Two jaw slides of a wafer gripper run toward each other across the end of a spindle. They need a straight way with little play.

- Datum: spindle axis and the seat on its end, heights toward the wafer.
- Seat: the floor of a groove 20 mm wide and 1.5 mm deep across a 44 mm nose.
- Slide feet: 9.96 mm wide, 4.96 mm thick, from 3.8 to 19 mm off the axis when open. They move 3 mm inward, 3.6 mm at most.
- Lugs on the slides, 7 mm wide and reaching 9.3 mm off the axis, pass back into the spindle, as does a wedge 18 x 2.5 mm.
- A separate cover closes the front at 7 mm.
- Clamping: up to 38 N a jaw, at height 29 mm; the drive acts 3 mm behind the seat.
- Air presses a 21 mm cap against the back with 121 N.
- Jaws leave 21 mm of width and 20.4 mm either side of the axis. Between them, the flanks stay open for greasing.
- 80 a year.

A jaw grips well in front of its slide and is driven from behind, so it tries to tip: 38 N × 32 mm = 1.2 N m. Over some 14 mm of foot that is 86 N at toe and heel, sliding at every grip. This calls for a hard, ground way, so I mill it from 420 stainless steel, harden it and grind it.

It is one channel, 10 mm wide and 5 mm deep, with its own 2 mm floor. Floor and flanks are ground in the same piece, so nothing has to be aligned, and the feet keep 0.04 mm of play. The length of 38 mm supports the heels even with the jaws open.

A window of 7.6 x 23 mm in the floor passes lugs and wedge. The cap bears on the floor beside it.

The outside, 19.96 mm wide, drops into the spindle's groove. Four M2.5 screws go through the 5 mm side walls and share the 121 N, 30 N each. Two 1.6 mm holes through each flank's middle region, 7 mm off the axis, let in grease between the jaws.

CAD program (build123d, mm):

```python
"""Jaw guide. A hardened channel: the floor and both flanks of the slides' way are ground in one piece.

The back, which lies on the spindle's seat, is z = 0; the wafer is toward -z, so heights count downward here."""

from build123d import *

FIT = 0.04  # running play, taken off the shaft
LEAD_IN = 0.3
CLEAR = {2: 2.4, 2.5: 2.9, 3: 3.4, 4: 4.5, 5: 5.5, 6: 6.6, 8: 9}
GUIDE_W, GUIDE_L, GUIDE_T, GUIDE_BEVEL = 20, 38, 7, 0.6
GREASE_D, GREASE_HOLES = 1.6, [(-7, -4.5), (7, -4.5)]
GUIDE_WAY, GUIDE_FLOOR, GUIDE_WINDOW, GUIDE_SCREWS = 10, 2, (7.6, 23, 1.7), (15, 30)
DOWN = (Align.CENTER, Align.CENTER, Align.MAX)
X = Vector(1, 0, 0)


def facing(way, *points):
    """Places on a face that looks that way."""
    return [Plane(point, z_dir=way).location for point in points]


def corners(width, depth):
    return [(x * width / 2, y * depth / 2) for x in (-1, 1) for y in (-1, 1)]


with BuildPart() as guide:
    Box(GUIDE_W - FIT, GUIDE_L, GUIDE_T, align=DOWN)
    chamfer(guide.edges().filter_by(Axis.Y).group_by(Axis.Z)[0], GUIDE_BEVEL)
    chamfer(guide.edges().filter_by(Axis.Y).group_by(Axis.Z)[-1], LEAD_IN)
    with Locations((0, 0, -GUIDE_FLOOR)):
        Box(GUIDE_WAY, GUIDE_L, GUIDE_T, align=DOWN, mode=Mode.SUBTRACT)
    with BuildSketch():
        RectangleRounded(*GUIDE_WINDOW)
    extrude(amount=-GUIDE_FLOOR, mode=Mode.SUBTRACT)  # for the wedge and the slides' lugs
    with Locations(*corners(*GUIDE_SCREWS)):
        Hole(CLEAR[2.5] / 2)
    with Locations(*facing(X, *[(0, y, z) for y, z in GREASE_HOLES])):
        Hole(GREASE_D / 2)  # grease reaches the slides here

result = guide.part
```
